On the sensor head of a classroom solar tracker, an upright vane separates the left light cells from the right ones and also carries their four small circuit boards. The datum is the front face of the 2 mm neck plate, at the middle of the shade. The neck has a 2.2 mm slot, open at the top and closed at the datum height. A horizontal vane, 2 mm thick and 21 mm deep, crosses in front; its slot runs from the neck to 10.5 mm out. The cells' faces lie 7 mm out, with their near edges 1.7 mm from the middle plane, and shade must reach them within 5° of pan error. Behind the neck, boards lie in pairs on both sides, joined by M2 screws 10 mm behind the datum and 7.5 mm above and below it. Plugs are pulled off the boards by hand. 2,000 a year, used indoors.

One flat piece can do both jobs if it runs through the neck: shade in front, mounting fin behind. It is laser-cut from 2 mm plywood to fit the 2.2 mm slots.

In front it reaches 21 mm, 14 mm beyond the cells' faces. The gap beside the vane is 1.7 - 1 = 0.7 mm, so the shadow arrives at atan(0.7/14) = 2.9°. Behind the neck the fin runs on for 16 mm, with two 2.2 mm holes for the screws that clamp a board on each side.

The vane is 25 mm high. A 12.5 mm slot in its lower half straddles the neck, so it drops in from above and stops at the right height. A second slot, 10.5 mm deep from the front tip, takes the horizontal vane, which then locks it against lifting. Both slots have flared mouths, and the outer corners are rounded to 2.5 mm.

CAD program (build123d, mm):

```python
"""Spine vane. x runs up and y out from the neck, into which it halves from above. z = 0 is a side face of the vane, 1 mm from the datum at its middle."""

from build123d import *

PLY = 2
SLOT_PLAY = 0.2  # a slot is this much wider than the nominal sheet, and takes sheet of 1.8 to 2.2; wood glue fills it
SLOT = PLY + SLOT_PLAY
LEAD_IN = 0.4  # flare on each side of a slot's mouth
M2_HOLE = 2.2
SHADE_DEPTH = 21
SHADE_H = 25
SHADE_R = 2.5
FIN_DEPTH = 16  # the spine vane runs on behind the neck and carries the sensor boards
EYE_Z = 7.5
SENSOR_SCREW = (8, 0)  # the board's front edge stands on the neck, which keeps it from turning
RISING = (Align.CENTER, Align.MIN)
HANGING = (Align.CENTER, Align.MAX)
CUT = Mode.SUBTRACT


def halving(depth):
    """A slot for one sheet, rising from a flared mouth on the x axis."""
    with BuildSketch() as slot:
        Rectangle(SLOT, depth, align=RISING)
        Trapezoid(SLOT + 2 * LEAD_IN, LEAD_IN, 45, align=RISING)
    return slot.sketch


front_slot, neck_slot = halving(SHADE_DEPTH / 2), halving(SHADE_H / 2)
with BuildPart() as vane:
    with BuildSketch():
        with Locations((0, SHADE_DEPTH)):
            RectangleRounded(SHADE_H, SHADE_DEPTH + PLY + FIN_DEPTH, SHADE_R, align=HANGING)
            add(front_slot, rotation=180, mode=CUT)
        with Locations((-SHADE_H / 2, -PLY / 2)):
            add(neck_slot, rotation=-90, mode=CUT)
    extrude(amount=PLY)
    with Locations((0, -PLY - SENSOR_SCREW[0])), GridLocations(2 * EYE_Z, 0, 2, 1):
        Hole(M2_HOLE / 2)

result = vane.part
```
